Three spacers hold a brake's fixed plate at the right distance from its magnet; with 3,000 brakes a year that is 9,000.

Between magnet and plate lie, in order, an air gap of 0.2 mm, a sliding armature of 3.8 mm and a lined disc of 5 mm. The spacers stand 28 mm from the axis, and an M3 screw passes through each, pulling with about 1.5 kN. The lined disc turns inside them with a radius of 25 mm. The armature slides along the spacers, and its holes will be made 0.1 mm larger than your outside. It puts 29 N sideways on each. Linings vary a little from disc to disc, yet the air gap must come out right on every brake.

The length is the sum of what lies between: 0.2 + 3.8 + 5 = 9 mm. Since the air gap is only 0.2 mm, the ends are ground, and each set of three is ground to suit its own disc.

The outside is 5 mm, which leaves 0.5 mm to the turning disc; 6 mm would touch it. The bore of 3.2 mm passes the M3 screw. The wall of 0.9 mm has a section of 11.6 mm², so the screw's 1.5 kN presses it with 129 MPa, well within what the steel bears. The sideways 29 N is small beside that.

It is a plain tube without chamfers, drilled and parted from 11SMnPb30 bright bar, whose drawn surface serves as the armature's guide.

The model, in CadQuery:

```python
"""Brake pillar. Guides the armature and takes its torque; each set is ground to suit its lined disc, which sets the air gap."""

import cadquery as cq

BRAKE_GAP = 0.2
ARMATURE_T = 3.8
DISC_T = 3
LINING_T = 1
PILLAR_D = 5
PILLAR_BORE = 3.2
PILLAR_L = BRAKE_GAP + ARMATURE_T + DISC_T + 2 * LINING_T

result = (
    cq.Workplane("XY")
    .circle(PILLAR_D / 2)
    .circle(PILLAR_BORE / 2)
    .extrude(PILLAR_L)
)
```
